- Holds trim ballast under the tail of a helium hull: up to 50 g of steel shot in sachets, about 4.7 g/cm³.
- Datum: a point on the belly, with u along the skin toward the tail and w across. The belly rises 38 degrees toward the tail.
- The skin's radius is 900 mm along u and 258 mm along w.
- A fin's edge stands at u = -90 mm. Skin seams run at w = ±65 mm or more.
- A separate flap covers the mouth at u = 18 mm. It adds room for about 2.6 cm³ more and is sealed as far as u = 52.
- The skin may not be pierced. Forming pads take no sheet under 0.25 mm.
- 200 a year.

Fifty grams of shot fill about 11 cm³, and a flat patch would have to strain its seals to make that room. I therefore form the pouch into the cloth: 0.25 mm coated nylon, stretched over a pad and trimmed square.

The bulge has a radius of 40 mm, a rise of 6 mm and a straight run of 36 mm. With the flap's share it holds about 12 cm³, or 56 g. The sachets take some of that.

The mouth faces the tail, which is uphill, so the shot rests in the closed end. The cloth measures 70 × 84 mm, from u = -52 to 18. The bulge is about 45 mm wide, which leaves some 19 mm of flat cloth to seal on each side and 12 mm at the closed end.

The part in build123d (millimetres):

```python
"""Tail pocket, drawn as if on the hull's crown: the origin is the datum on the skin, x points forward (u = -x), y runs across, and z points out of the hull, which is downward once the pocket is on the belly."""

import functools
import math
from build123d import *

NOSE_X = 985
HULL_ARCS = ((200, 30), (680, 79), (1950, 111), (900, 149))  # tangent arcs from the nose: radius, angle of the normal at the arc's end
CLOTH = 0.25  # helium-tight cloth of nylon on PU film, bought by its weight of 90 g/m2; a pad forms none thinner
POCKET_SIZE, POCKET_R, POCKET_RUN = (104, 84), 40, 36  # ballast pockets under the belly; radius and straight length of the pouch
TAIL_POCKET = (-803, 6)


def polar(radius, angle):
    return Vector(radius * math.cos(math.radians(angle)), radius * math.sin(math.radians(angle)))


@functools.cache
def hull_arcs():
    """Centre, radius, first and last angle of each arc of the meridian; x along the axis, y outward."""
    arcs, point, first = [], Vector(NOSE_X, 0), 0
    for radius, last in HULL_ARCS:
        centre = point - polar(radius, first)
        arcs.append((centre, radius, first, last))
        point, first = centre + polar(radius, last), last
    return arcs


def normal_at(x, lift=0):
    """Angle from the axis of the normal at station x, on the surface that lies lift outside the skin."""
    for centre, radius, first, last in hull_arcs():
        if x >= centre.X + polar(radius + lift, last).X:
            break
    return math.degrees(math.acos(min((x - centre.X) / (radius + lift), 1)))


def meridian_point(angle, lift=0):
    centre, radius = next(((c, r) for c, r, first, last in hull_arcs() if angle <= last), hull_arcs()[-1][:2])
    return centre + polar(radius + lift, angle)


def spans(front, rear):
    """The arcs between two angles."""
    return [(centre, radius, max(first, front), min(last, rear)) for centre, radius, first, last in hull_arcs() if first < rear and last > front]


def core(lift, front_x, rear_x):
    """Meridian section of all that lies inside the surface at lift, between two stations."""
    front, rear = normal_at(front_x, lift), normal_at(rear_x, lift)
    with BuildSketch() as section:
        with BuildLine():
            for centre, radius, first, last in spans(front, rear):
                CenterArc(centre, radius + lift, first, last - first)
            Polyline(meridian_point(rear, lift), (rear_x, 0), *([(front_x, 0)] if front else []), meridian_point(front, lift))
        make_face()
    return section.sketch


def on_skin(x, lift=0):
    """Frame on the crown at station x, about the hull's axis: z is the normal, x points forward."""
    angle = normal_at(x)
    point = meridian_point(angle, lift)
    return Pos(point.X, 0, point.Y) * Rot(0, 90 - angle, 0)


def pocket_body(pocket, lift):
    """The skin with the pouch on it, at lift, in the pocket's own frame."""
    (x, rise), length = pocket, POCKET_SIZE[0]
    with BuildPart() as skin:
        revolve(core(lift, x + 0.8 * length, x - 0.8 * length).rotate(Axis.X, 45), Axis.X, 90)
    with BuildPart() as body:
        add(on_skin(x).inverse() * skin.part)
        with BuildSketch(Plane.XY.offset(rise - POCKET_R)):
            SlotCenterToCenter(POCKET_RUN, 2 * (POCKET_R + lift))
            split(bisect_by=Plane.XZ)
        revolve(axis=Axis((0, 0, rise - POCKET_R), (1, 0, 0)))
    return body.part


def pocket_zone(pocket, start, end, margin=0):
    """The room over a pocket from start to end, measured upward: toward the nearer end of the hull."""
    with BuildPart() as room:
        with Locations((math.copysign(1, pocket[0]) * (start + end) / 2, 0, 0)):
            Box(end - start, POCKET_SIZE[1] + 2 * margin, POCKET_R)
    return room.part


pocket = TAIL_POCKET

with BuildPart() as cloth:
    add(pocket_body(pocket, CLOTH))
    add(pocket_body(pocket, 0), mode=Mode.SUBTRACT)
    add(pocket_zone(pocket, -POCKET_SIZE[0] / 2, POCKET_RUN / 2), mode=Mode.INTERSECT)

result = cloth.part
```
